- Cap for either end of a stator tooth: it keeps the winding off the steel and contains the coil's end while it is wound under tension.
- Datum: the stack's end face z = 0; x from the motor axis along the tooth.
- Tooth: 6 mm wide from x = 23.2 to 33.2. There it meets a shoe, which slopes from half-width 3 at x = 23.2 to 4.75 at x = 21.8, and the yoke.
- Rotor bore: 21.5 mm radius, to be kept clear.
- Next tooth: 30° round the axis, with its own cap.
- Film 0.2 mm thick lines both flanks and stands 1.5 mm out of the stack. Its flaps, folded over the coil after winding, stand 4.5 mm out and pass the cap's inner end 0.05 to 0.25 mm from the slot's middle.
- Coil: 0.83 mm wire, 4.45 mm deep at the yoke and 2.8 mm at the shoe.
- On one end a circuit board rests on the caps, 8 mm above the steel.
- 200 V supply, winding at about 117 °C.
- 720,000 a year.

One shape serves both ends, which suits a moulding in flame-retardant PBT with 30% glass.

The saddle is as wide as the tooth, 6 mm, so the film stands flush beside it. It is 2.5 mm high with R1 corners, round which the wire bends.

Two cheeks contain the coil. At the yoke the coil reaches 2.5 + 4.45 = 6.95 mm, and the outer cheek is 8 mm high, so it also carries the board clear of the wire. At the shoe the coil reaches 5.3 mm and the inner cheek 5.6 mm. The outer cheek is 1.6 mm thick and the inner 1 mm. Each stays at least 0.4 mm short of the slot's middle, so neighbouring caps do not touch when the ring closes, and the film's flaps pass between them.

Two legs, 4 mm long, reach into the slots behind the shoe and centre the cap with 0.05 mm of play. They lie between x = 22.2 and 23.2, in the angle under the shoe's slope, so they take no room from the coil. Draft is 0.5° on the cheeks and legs; the saddle's sides have none, but are upright for only 1.5 mm.

The model, in CadQuery:

```python
"""Tooth insulator. The cap on each end of a tooth; the slot liners stand up beside its saddle."""

import math
import cadquery as cq

TEETH = 12
STATOR_BORE = 43
YOKE_X = 33.2  # from the axis to the flat inside of the yoke
TOOTH_W = 6
TOOTH_X = 23.2  # where the tooth widens into its shoe
SHOE_ANGLE = 12.3
SHOE_T = 0.8
LINER_PLAY = 0.05  # between each leg and the shoe's slope, measured across the tooth
FINE_DRAFT = 0.5
SADDLE_T, SADDLE_R = 2.5, 1
CHEEK_SHORT = 0.7  # from a cheek's end to the middle of the slot
INNER_CHEEK_H, INNER_CHEEK_T = 5.6, 1
OUTER_CHEEK_H, OUTER_CHEEK_T = 8, 1.6
LEG_FROM, LEG_TO, LEG_LONG = 3.6, 5.4, 4  # an insulator's legs stand behind the shoe and centre it on the tooth


def slope(angle):
    return math.tan(math.radians(angle))


def polar(radius, angle):
    return radius * math.cos(math.radians(angle)), radius * math.sin(math.radians(angle))


HALF_SLOT = 180 / TEETH


def slot_side(x, short):
    """The y at x of a line that keeps this far from the middle of the slot."""
    return x * slope(HALF_SLOT) - short / math.cos(math.radians(HALF_SLOT))


def cheek(x, middle, thick, high):
    """One of the two walls of an insulator between which the coil's end is wound."""
    return (
        cq.Workplane("XY")
        .center(middle, 0)
        .rect(thick, 2 * slot_side(x, CHEEK_SHORT))
        .extrude(high, taper=FINE_DRAFT)
    )


half, front = TOOTH_W / 2, TOOTH_X - INNER_CHEEK_T
shoe_x, shoe_y = polar(STATOR_BORE / 2 + SHOE_T, SHOE_ANGLE)
rise = (shoe_y - half) / (TOOTH_X - shoe_x)
leg = [(TOOTH_X, LEG_FROM), (TOOTH_X, LEG_TO), (front, LEG_TO), (front, half + LINER_PLAY + rise * INNER_CHEEK_T), (TOOTH_X - (LEG_FROM - half - LINER_PLAY) / rise, LEG_FROM)]
legs = (
    cq.Workplane("XY")
    .polyline(leg)
    .close()
    .extrude(-LEG_LONG, taper=FINE_DRAFT)
    .mirror("XZ", union=True)
)
saddle = (
    cq.Workplane("XY", origin=(TOOTH_X - 0.5, 0, 0))
    .box(YOKE_X - TOOTH_X + 1, TOOTH_W, SADDLE_T, centered=(False, True, False))
    .edges("|X and >Z")
    .fillet(SADDLE_R)
)

result = (
    saddle
    .union(cheek(TOOTH_X, TOOTH_X - INNER_CHEEK_T / 2, INNER_CHEEK_T, INNER_CHEEK_H))
    .union(cheek(YOKE_X, YOKE_X + OUTER_CHEEK_T / 2, OUTER_CHEEK_T, OUTER_CHEEK_H))
    .union(legs)
)
```
